- Job: a lever of compound pliers. A hand squeezes two of these, and their front ends spread the jaw tails. The same part, turned over, is used on both sides.
- Datum: handle bolt axis; x back along the grip, z away from the other handle.
- Handle bolt: 7.88 mm shank, shared with the other handle.
- Link bolt: 6.38 mm shank at (-13, 18), through a jaw tail 9.2 mm thick.
- Return spring round the handle bolt: 16.6 mm over the coil, 9.1 mm long. Its leg presses outward on the handle near (26, 25).
- A latch on the other handle comes to rest 10.2 mm from the handle bolt's axis; squeezing must not push it.
- Load: 300 N at x = 120, so 2.6 kN at the link bolt and 2.9 kN at the handle bolt.
- The grip is covered in moulded plastic that won't bond to plated metal.
- Used in rain; low mass matters. 40,000 a year.

A channel suits a lever that must straddle a jaw tail and house a spring. At 40,000 a year, press tools pay, so it is pressed from 2 mm C45 sheet, pierced, reamed in line, hardened, chromed and baked.

The channel is 9.6 mm wide inside, which leaves 0.4 mm beside the tail and takes the coil. Its back is rounded to 6.5 mm for the palm. Along the grip, bending stress peaks at the first wall hole, where 300 N × 75 mm on a section modulus of about 150 mm³ gives 150 MPa.

Two equal channels would collide on the shared bolt. One ear is therefore set out by 2.2 mm, so that a handle and its turned-over twin interleave with 0.2 mm between sheets. The ear's rim is an arc of 10.2 mm radius about the bolt, so it slides past the latch without pushing it.

Three 3 mm holes in each wall let the plastic lock through the metal.

CAD program (FreeCAD, mm):

```python
"""Handle."""

from math import atan2, cos, radians, sin, tan
import FreeCAD as App
import Part
from FreeCAD import Vector

TAIL_THICK = 9.2
SHEET, CHANNEL, BACK_R = 2, TAIL_THICK + 0.4, 6.5
HALF = CHANNEL / 2 + SHEET
BACK = [(-24, 34.6), (11.5, 27.6), (55.5, 26.4), (105, 28.7), (146, 28.8)]  # hollow behind the nose, crowned under the hand
HANDLE_LINK, TAB_R, TAB_ROOT_R, EAR_R, EAR_FROM, EAR_TO = (-13, 18), 6.2, 1.1, 10.2, 173, -17
NOSE_X, EAR_X, CROTCH, CHIN, TIP = -7, -8.7, (13, 7.9, 4), (129.5, 17.8, 22), (139.5, 36)
EAR_STEP, RAMP_FROM, RAMP_TO, RAMP_R = SHEET + 0.2, 11.3, 15.8, 2
KEY_D, KEYS = 3, ((45, 16), (75, 17.5), (105, 19.8))  # coat and lining fuse through these holes, since TPE doesn't bond to chrome
PIVOT_HOLE, LINK_HOLE = 8, 6.5  # for stepped shanks, in the ISO 7379 sizes that go with M6 and M5
EAR_Y = HALF + EAR_STEP


def polar(r, angle):
    return r * cos(radians(angle)), r * sin(radians(angle))


def outline(*corners):
    """A face through corners (x, y) or (x, y, radius)."""
    bends = []
    for n, (x, y, *radius) in enumerate(corners):
        corner = Vector(x, y, 0)
        if not radius:
            bends.append([corner])
            continue
        r = radius[0]
        before = (Vector(*corners[n - 1][:2], 0) - corner).normalize()
        after = (Vector(*corners[(n + 1) % len(corners)][:2], 0) - corner).normalize()
        half_angle = before.getAngle(after) / 2
        reach = r / tan(half_angle)
        middle = (before + after).normalize() * (r / sin(half_angle) - r)
        bends.append([corner + before * reach, corner + middle, corner + after * reach])
    edges = []
    for n, bend in enumerate(bends):
        edges.append(Part.LineSegment(bends[n - 1][-1], bend[0]).toShape())
        if len(bend) == 3:
            edges.append(Part.Arc(*bend).toShape())
    return Part.Face(Part.Wire(edges))


def spline(points):
    curve = Part.BSplineCurve()
    curve.interpolate(points)
    return curve.toShape()


def back_points(grow, count=12):
    """Points along the handle's back, so far outside its outer skin."""
    back = spline([Vector(x, 0, z) for x, z in BACK])
    points = []
    for n in range(count + 1):
        u = back.getParameterByLength(back.Length * n / count)
        point, tangent = back.valueAt(u), back.tangentAt(u)
        points.append(point + Vector(-tangent.z, 0, tangent.x) * grow)
    return points


def channel_form(grow):
    """All that lies inside the handle's outer skin, grown by so much."""
    back = back_points(grow)
    half = HALF + grow
    rest = Part.makePolygon([back[-1], Vector(back[-1].x, 0, -3 * EAR_R), Vector(back[0].x, 0, -3 * EAR_R), back[0]])
    face = Part.Face(Part.Wire([spline(back)] + rest.Edges))
    form = face.translated(Vector(0, -half, 0)).extrude(Vector(0, 2 * half, 0))
    back_edges = [edge for edge in form.Edges if isinstance(edge.Curve, Part.BSplineCurve)]
    return form.makeFillet(BACK_R + grow, back_edges)


def handle_form(grow):
    """The channel's form with the round pad that sets one ear out, open toward the mouth."""
    shift = grow * tan(atan2(EAR_STEP, RAMP_TO - RAMP_FROM) / 2)
    wall, top, rim = HALF + grow, EAR_Y + grow, RAMP_TO + 1
    section = outline((0, 0), (rim, 0), (rim, wall), (RAMP_TO + shift, wall, RAMP_R - grow), (RAMP_FROM + shift, top, RAMP_R + SHEET + grow), (0, top))
    pad = section.revolve(Vector(0, 0, 0), Vector(0, -1, 0), 180)
    mouth = section.extrude(Vector(0, 0, -2.5 * EAR_R))
    mouth = mouth.fuse(mouth.mirror(Vector(0, 0, 0), Vector(1, 0, 0))).removeSplitter()
    return channel_form(grow).fuse(pad).removeSplitter().fuse(mouth).removeSplitter()


def rod(r, x=0, y=0):
    """A round bar as long as the trim is deep."""
    return Part.makeCylinder(r, 4 * HALF, Vector(x, y, -2 * HALF))


def handle_outline():
    """The handle's trim line, seen along the bolts."""
    x, z = HANDLE_LINK
    corners = [(NOSE_X + 1, TIP[1]), (NOSE_X, z + TAB_R, TAB_ROOT_R), (x, z + TAB_R), (x, z - TAB_R), (EAR_X, z - TAB_R, TAB_ROOT_R),
               polar(EAR_R, EAR_FROM), polar(EAR_R, EAR_TO), CROTCH, CHIN, TIP]
    blank = outline(*corners).translated(Vector(0, 0, -2 * HALF)).extrude(Vector(0, 0, 4 * HALF))
    return blank.fuse(rod(EAR_R)).fuse(rod(TAB_R, *HANDLE_LINK)).removeSplitter()


def make_handle():
    trim = handle_outline().cut(rod(PIVOT_HOLE / 2)).cut(rod(LINK_HOLE / 2, *HANDLE_LINK))
    for key in KEYS:
        trim = trim.cut(rod(KEY_D / 2, *key))
    trim.rotate(Vector(0, 0, 0), Vector(1, 0, 0), 90)
    return handle_form(0).cut(handle_form(-SHEET)).common(trim).removeSplitter()


result = make_handle()
Part.show(result)
```
